- A dark trim bar between the two front lights of a mobile robot, on top of its white shell.
- Datum: the foremost point of the body's outline, which is bowed at a radius of 1,200 mm.
- Seat: the shell's flat top rim, from 6 to 22 mm inside the outline.
- The lights' ends are square faces, 143 mm each side of the centre line.
- Two M4 screws come up through the rim, 110 mm each side and 16.1 mm behind the datum.
- A deck cover begins 16 mm above the rim and overhangs the bar; the deck plate lies 25 mm up.
- It gets knocks from crates, and scratches must not show a different colour.
- 200 a year, no dedicated tool.

Scratches rule out paint, so the bar is ABS that is dark grey right through.

Over its length the bow falls back 8.5 mm, too much for a straight bar on a 16 mm rim. It is therefore routed from plate, which needs a cutting path and no tool of its own. The outer face has a radius of 1,194 mm, 6 mm inside the outline.

The bar is 15 mm wide, so it stays on the rim, and 20 mm high. That carries it 4 mm up behind the deck cover's edge and leaves 5 mm under the deck plate.

It is 285.4 mm long, with square ends that leave 0.3 mm to each light.

The two M4 threads lie 5 mm behind the outer face, with 3 mm of material in front of them. Screwed from below, the bar shows no fasteners.

The model, in CadQuery:

```python
"""Front band. The nose points to -y: the datum, the outline's foremost point, is at x = 0, y = -400, and z = 0 is the shell's rim."""

from math import sqrt
import cadquery as cq

LENGTH = 800
BOW_R = 1200                                     # the nose is bowed
SEAM = 0.3
BAND_IN = 6
BAND_T = 15
BAND_H = 20
BAND_HOLE_IN = 11
END_BAND_HOLES = (-110, 110)
LENS_X = 143


def bow_y(x, inset):
    """How far forward the bow lies at x, so far inside the outline."""
    return BOW_R - LENGTH / 2 - sqrt((BOW_R - inset) ** 2 - x ** 2)


FRONT_BAND_HOLES = [(x, bow_y(x, BAND_HOLE_IN)) for x in END_BAND_HOLES]
REAR_BAND_L = 2 * (LENS_X - SEAM)

end_x = REAR_BAND_L / 2
outer, inner = BAND_IN, BAND_IN + BAND_T

band = (
    cq.Workplane("XY")
    .moveTo(-end_x, bow_y(end_x, outer))
    .threePointArc((0, bow_y(0, outer)), (end_x, bow_y(end_x, outer)))
    .lineTo(end_x, bow_y(end_x, inner))
    .threePointArc((0, bow_y(0, inner)), (-end_x, bow_y(end_x, inner)))
    .close()
    .pushPoints(FRONT_BAND_HOLES)
    .circle(2)                                   # M4
    .extrude(BAND_H)
)

result = band
```
